- Last pulley of an ankle drive, and one cheek of its crank. Datum: its own axis; s along it from the housing's middle plane.
- Belt: 3 mm pitch, round teeth, 32 mm wide, s −25.9 to 6.1, pulling 1.22 kN. The ratio needs 90 teeth.
- Ball bearing, 17 mm bore, s −27.5 to −17.5, in a fixed 40 mm boss. Stop lugs beside it reach radius 34.
- Crank pin, 12 mm, at radius 11.1, pressed in from the right; its end lies at s −14.
- On the pin turns a coupler pulling 4.9 kN. Its eye, radius 11.5, starts at s 3.2 behind a 0.5 mm shim; its bar starts at s 6.6.
- An 8 mm dowel at radius 27.5, 15° clockwise from the pin as seen from the right, passes through to s −24.4 and guides the pressing.
- Weight matters. 20 a year.

The rim has to be 32 mm wide, yet a bearing boss, stop lugs and the coupler's eye all want the same space. I nest them inside it. The rim is bored to 77 mm from both ends, 9 mm deep for boss and lugs and 3.5 mm deep for the eye. It ends at s 6.1, 0.5 mm short of the coupler's bar.

What remains between is a web 19.6 mm thick, and the crank pin needs it. Its bore is 11.965 mm and 16.6 mm deep, with 0.035 mm of interference and a floor that sets the pin's depth. The dowel's hole is 8.02 mm, a sliding fit, so the dowel can line things up while the pin goes in.

A 2 mm hole through the 3 mm floor vents the pin's bore. Without it the pin shuts in 1.8 cm³ of air, with any pressing oil, and may stop short of the floor. The hole lies at radius 14 in line with the pin, where it comes out clear of the bearing's shoulder. It opens toward the bearing, which therefore goes on after the pin is in and the oil wiped off.

7075-T6 holds the press fit at low weight. The blank is turned, the 90 grooves are hobbed, and six windows are milled through the web to save mass. A 17.007 mm stub takes the bearing.

CAD program (build123d, mm):

```python
"""Output pulley."""

import math
from build123d import *

def polar(radius, angle, about=(0, 0)):
    return about[0] + radius * math.cos(math.radians(angle)), about[1] + radius * math.sin(math.radians(angle))


def heading(a, b):
    return math.degrees(math.atan2(b[1] - a[1], b[0] - a[0]))


LEAD_IN = 0.3
SEAT_FIT = 0.007
OUTPUT_BEARING = (17, 35, 10, 22.8)  # 6003: bore, outside, width, inner ring
CRANK_NEEDLES = (12, 16, 10)
OUTPUT_TEETH = 90
BELT_PITCH = 3
PITCH_LINE = 0.38
GROOVE_DEPTH, GROOVE_MOUTH, GROOVE_R, GROOVE_TIP_R = 1.15, 2.3, 0.85, 0.25  # 3MGT groove
CRANK = 11.1
HALF = 29
SEAT_S = 27.5
OUTPUT_BOSS_S = SEAT_S - OUTPUT_BEARING[2]
CRANK_PIN_D = CRANK_NEEDLES[0]
OUTPUT_S, SPOKE_S, OUTPUT_RIM_BORE = (-26, 6.1), (0.5 - OUTPUT_BOSS_S, 2.6), 77
CRANK_END_S = -14
CRANK_DOWEL_R = 27.5
CRANK_DOWEL_ANGLE = -15
CRANK_DOWEL_D = 8
CRANK_DOWEL = polar(CRANK_DOWEL_R, CRANK_DOWEL_ANGLE)
CRANK_SEAT_D = CRANK_PIN_D - 0.035
DOWEL_GUIDE_D = CRANK_DOWEL_D + 0.02
CRANK_VENT_R, CRANK_VENT_D = 14, 2  # under the crank pin, but outside the bearing's shoulder
OUTPUT_WINDOW_R, OUTPUT_WINDOW_TIPS = 4.2, {30: 24, 84: 15.5, 138: 15.5, 192: 15.5, 246: 15.5, 300: 17.5}
OUTPUT_WINDOW = [(*polar(34, a), OUTPUT_WINDOW_R) for a in (-17, 0, 17)]


def pitch_r(teeth):
    return teeth * BELT_PITCH / math.pi / 2


def tip_d(teeth):
    return 2 * (pitch_r(teeth) - PITCH_LINE)


OUTPUT_HUB = [(0, -SEAT_S), (OUTPUT_BEARING[0] + SEAT_FIT, -SEAT_S, 0.5), (OUTPUT_BEARING[0] + SEAT_FIT, -OUTPUT_BOSS_S), (21, -OUTPUT_BOSS_S), (21, SPOKE_S[0]), (0, SPOKE_S[0])]
UP = (Align.CENTER, Align.CENTER, Align.MIN)
CUT = Mode.SUBTRACT


def half_section(corners):
    with BuildSketch(Plane.XZ) as sketch:
        Polygon(*[(c[0] / 2, c[1]) for c in corners], align=None)
        for d, z, size in (c for c in corners if len(c) == 3):
            corner = sketch.vertices().sort_by_distance((d / 2, z, 0))[0]
            chamfer(corner, size) if size > 0 else fillet(corner, -size)
    return sketch.sketch


def level(sketch, s):
    return Pos(0, 0, s) * sketch


def round_bar(d, start, end, at=((0, 0),), mode=Mode.ADD):
    with Locations(*[(*p, min(start, end)) for p in at]):
        Cylinder(d / 2, abs(end - start), align=UP, mode=mode)


def holes(d, start, end, at=((0, 0),)):
    round_bar(d, start, end, at, CUT)


def wrap(circles):
    """Arcs and tangents, anticlockwise round circles (x, y, radius); a negative radius is passed on its inner side."""
    touch = []
    for a, b in zip(circles, circles[1:] + circles[:1]):
        touch.append(heading(a, b) - math.degrees(math.acos((a[2] - b[2]) / math.dist(a[:2], b[:2]))))
    path = []
    for k, (a, b) in enumerate(zip(circles, circles[1:] + circles[:1])):
        way = math.copysign(1, a[2])
        sweep = way * ((touch[k] - touch[k - 1]) * way % 360)
        path.append(Edge.make_three_point_arc(*[polar(a[2], touch[k - 1] + sweep * t, a) for t in (0, 0.5, 1)]))
        path.append(Edge.make_line(polar(a[2], touch[k], a), polar(b[2], touch[k], b)))
    return path


def hull(*circles):
    return Face(Wire(wrap(list(circles))))


def toothed(teeth):
    tip, rounds = tip_d(teeth) / 2, []
    half = math.degrees(math.asin(GROOVE_MOUTH / 2 / (tip - GROOVE_TIP_R)))
    for angle in (k * 360 / teeth for k in range(teeth)):
        before, after = [(*polar(tip - GROOVE_TIP_R, a), GROOVE_TIP_R) for a in (angle - half, angle + half)]
        rounds += [before, (*polar(tip - GROOVE_DEPTH + GROOVE_R, angle), -GROOVE_R), after]
    return hull(*rounds)


def seat_mouths(part, s, diameters):
    """The round edges at a level that take a lead-in."""
    return [e for e in part.edges().filter_by(GeomType.CIRCLE) if e.is_closed and abs(e.arc_center.Z - s) < 0.01 and any(abs(2 * e.radius - d) < 0.005 for d in diameters)]


def output_windows():
    return [Rot(0, 0, angle) * hull((tip, 0, OUTPUT_WINDOW_R), *OUTPUT_WINDOW) for angle, tip in OUTPUT_WINDOW_TIPS.items()]


with BuildPart() as part:
    extrude(level(toothed(OUTPUT_TEETH), OUTPUT_S[0]), OUTPUT_S[1] - OUTPUT_S[0])
    for rim, spoke in zip(OUTPUT_S, SPOKE_S):
        holes(OUTPUT_RIM_BORE, rim, spoke)
    revolve(half_section(OUTPUT_HUB), Axis.Z)
    extrude(output_windows(), HALF, both=True, mode=CUT)
    holes(CRANK_SEAT_D, CRANK_END_S, SPOKE_S[1], [(CRANK, 0)])  # the crank pin is pressed down to this floor
    holes(CRANK_VENT_D, SPOKE_S[0], CRANK_END_S, [(CRANK_VENT_R, 0)])  # lets air and oil out from under the pin
    holes(DOWEL_GUIDE_D, *SPOKE_S, [CRANK_DOWEL])
    chamfer(seat_mouths(part, SPOKE_S[1], [CRANK_SEAT_D, DOWEL_GUIDE_D]), LEAD_IN)

result = part.part
```
